A belt-driven alternator's front bearing, 35 mm outside with an inner ring 21.4 mm across, sits in an aluminium hub and stands 0.2 mm proud of the hub's face; this part must keep it from moving out toward the rotor and its outer ring from turning. The hub has three 4.5 mm through holes on a radius of 24 mm from the shaft's axis, 120 degrees apart, and air windows open from radius 30 outward. Engine vibration of 10 g on the 0.9 kg rotor pushes with about 90 N, in air of 65 °C, and 20,000 are needed a year.

A flat plate does this, since the bearing already stands proud: tightening the screws presses the plate on the outer ring before it can lie on the hub, and that nip holds the ring both ways.

The 29 mm bore overlaps the 35 mm ring by 3 mm all round and passes the turning inner ring with 3.8 mm to spare. The body is 41 mm across. Only at the three holes does it grow ears of 5.5 mm radius, which end at radius 29.5 and so leave the air windows open. Each ear keeps 3.25 mm of metal round its 4.5 mm hole.

It is 1.5 mm DC01 sheet. A compound die pierces and blanks it in one stroke, which keeps bore, holes and outline true to each other. Tumbling takes off the burr, and zinc plating guards against rust in the open air stream.

The model, in OpenSCAD:

```openscad
// Bearing retainer.

$fn = 96;

BOLT_ANGLES = [0, 120, 240];
FRONT_LIP_D = 29;
RETAINER_SCREW_R = 24;
RETAINER_T = 1.5;
RETAINER_D = 41;
RETAINER_EAR_R = 5.5;
CLEAR_4 = 4.5;  // M4 clearance hole
LOBE_FILLET_R = 2;
eps = 0.01;

// A round with a lobe at each of the bearing retainer's screws.
module lobed_outline(r, lobe_r) {
    offset(r = -LOBE_FILLET_R) offset(delta = LOBE_FILLET_R)
        union() {
            circle(r);
            for (a = BOLT_ANGLES)
                rotate(a)
                    hull() {
                        circle(lobe_r);
                        translate([RETAINER_SCREW_R, 0]) circle(lobe_r);
                    }
        }
}

difference() {
    linear_extrude(RETAINER_T)
        lobed_outline(RETAINER_D / 2, RETAINER_EAR_R);

    translate([0, 0, -eps])
        cylinder(h = RETAINER_T + 2 * eps, d = FRONT_LIP_D);

    for (a = BOLT_ANGLES)
        rotate(a)
            translate([RETAINER_SCREW_R, 0, -eps])
                cylinder(h = RETAINER_T + 2 * eps, d = CLEAR_4);
}
```
